Coolant must not get in between a motor's power socket and the pedestal that it is screwed to. The socket's flange is 44.5 mm square with 3.5 mm corners and a 33 mm round back, the pedestal has a 34 mm mouth on the same centre, and four M3 screws on a 34.9 mm square pass through metal collars 5.8 mm across that hold the two faces exactly 0.8 mm apart. The joint reaches about 90 °C and meets oil; 12,000 seals are needed a year.

Both faces are flat, so a flat gasket cut with a steel-rule die is enough. NBR stands the oil and the heat. Sheet of 1 mm, closed to 0.8 mm by the collars, is squeezed 20 % however hard the screws are tightened.

The opening is 34 mm, level with the pedestal's mouth. The screw holes are 6.2 mm, 0.2 mm clear of the collars all round, so that the rubber is not pinched on top of them. Between mouth and holes a land at least 4.5 mm wide does the sealing.

Cut flush with the flange, the gasket would have only 1.7 mm of rubber outside each hole and would tear in handling. It therefore stands out 1.8 mm all round, at 48.1 mm square.

CAD program (CadQuery, mm):

```python
"""Power gasket."""

import cadquery as cq

GASKET_T = 1
M3_STOP = 5.8
STOP_PLAY = 0.2
POWER_SHELL = (44.5, 34.9, 38.1, 33, 20.6, 3.7)  # size 24 socket: flange, hole spacing, barrel, round back, barrel length, screw hole
SHELL_CORNER = 3.5
GASKET_RIM = 1.8


shell = POWER_SHELL
rim = GASKET_RIM

flange, spacing, _, back, *_ = shell
gasket = (
    cq.Workplane("XY")
    .rect(flange + 2 * rim, flange + 2 * rim)
    .extrude(GASKET_T)
    .edges("|Z")
    .fillet(SHELL_CORNER + rim)
)
holes = (
    cq.Workplane("XY")
    .circle(back / 2 + 0.5)
    .extrude(GASKET_T)
    .union(
        cq.Workplane("XY")
        .rarray(spacing, spacing, 2, 2)
        .circle(M3_STOP / 2 + STOP_PLAY)
        .extrude(GASKET_T)
    )
)

result = gasket.cut(holes)
```
